Behind each knee of an exoskeleton, two links fold as the knee bends, and a gas spring between them pushes the leg straight. This is the link that hangs from the thigh.

From the pivot that it shares with the other link, along its length:

- 0 and 250 mm: steel bearing bosses, 16 mm outside, to be welded in.
- 180 mm: a steel boss, 14 mm outside, also welded in. The spring acts through it.
- The spring pushes with 550 N, mostly along the link, on a line 18 mm outside the link's middle plane.
- Sideways room between the thigh's rail and the other link: 7.2 mm.
- A fixed sleeve on the thigh, 100 mm below the link's pivot there, fills that room with a flange 16 mm across. When the knee rests on its stop, 5° past straight, the flange's centre is 22.9 mm from the link's centre line.
- The link swings with every squat, indoors.

Two are needed a year.

The spring's offset decides this piece. 550 N × 18 mm is 10 N m, bending a flat bar across its thin side. The critical section is at the 14.2 mm boss hole. A bar 30 wide and 4 thick keeps 15.8 mm there, with a modulus of 42 mm³. Even if the whole moment passed on one side of the boss, the stress would be about 237 MPa. S355 covers that, while S235 would be at its yield.

At 4 mm the link also leaves 3.2 mm of the sideways room for clearance.

The edge toward the thigh has a relief for the sleeve. With a straight edge, half the link's width and the flange's radius take 15 + 8 = 23 mm, and the knee's stop leaves 22.9 mm, so they would meet by 0.1 mm just where the standing leg rests. The relief is 1 mm deep and 20 mm long, its middle 153 mm from the shared pivot. That gives 0.9 mm of clearance and stays clear of the boss hole. It is an arc of 50 mm radius, so it leaves no sharp inner corner. The other edge has the same relief, so that the welded link fits either leg. The 28 mm left between them are well above the 15.8 mm at the boss hole.

The profile and all three holes are laser cut in one go. The holes are 0.2 mm over the bosses, which is enough to set them for welding; the bores are finished afterwards. The bar runs 14 mm past each end pivot, which leaves about 6 mm of steel round the boss. Corners are rounded to 2 mm, and the link is painted once welded.

The part in FreeCAD (millimetres):

```python
"""Upper link."""

import FreeCAD as App
import Part
from FreeCAD import Vector

UPPER_LINK = 250
BAR = 4
BAR_WIDTH = 30
BAR_END = 14
BOSS_D = 16
GAS_ON_UPPER = 180
GUIDE_BOSS_D = 14
RELIEF_AT, RELIEF_DEPTH, RELIEF_RADIUS = 153, 1, 50  # clears the thigh's sleeve at the knee's stop


def plate(outline, thickness, cut=()):
    """A flat piece from its outline, with holes given as (x, y, diameter)."""
    part = outline.extrude(Vector(0, 0, thickness))
    holes = [Part.makeCylinder(d / 2, thickness + 2, Vector(x, y, -1)) for x, y, d in cut]
    return part.cut(holes)


def rounded(length, width, radius, corner):
    block = Part.makeBox(length, width, 1, corner)
    upright = [e for e in block.Edges if abs(e.Vertexes[0].Z - e.Vertexes[-1].Z) > 0.5]
    block = block.makeFillet(radius, upright)
    return [f for f in block.Faces if abs(f.CenterOfMass.z - corner.z) < 1e-6][0]


def bar_outline(length):
    return rounded(length + 2 * BAR_END, BAR_WIDTH, 2, Vector(-BAR_END, -BAR_WIDTH / 2, 0))


BOSS_SEAT = BOSS_D + 0.2
# Large circles that only graze the edges; one in each, so that the link fits either leg
EDGE_RELIEFS = [(RELIEF_AT, s * (BAR_WIDTH / 2 - RELIEF_DEPTH + RELIEF_RADIUS), 2 * RELIEF_RADIUS) for s in (-1, 1)]
UPPER_LINK_HOLES = [(0, 0, BOSS_SEAT), (UPPER_LINK, 0, BOSS_SEAT), (GAS_ON_UPPER, 0, GUIDE_BOSS_D + 0.2), *EDGE_RELIEFS]

result = plate(bar_outline(UPPER_LINK), BAR, UPPER_LINK_HOLES)
Part.show(result)
```
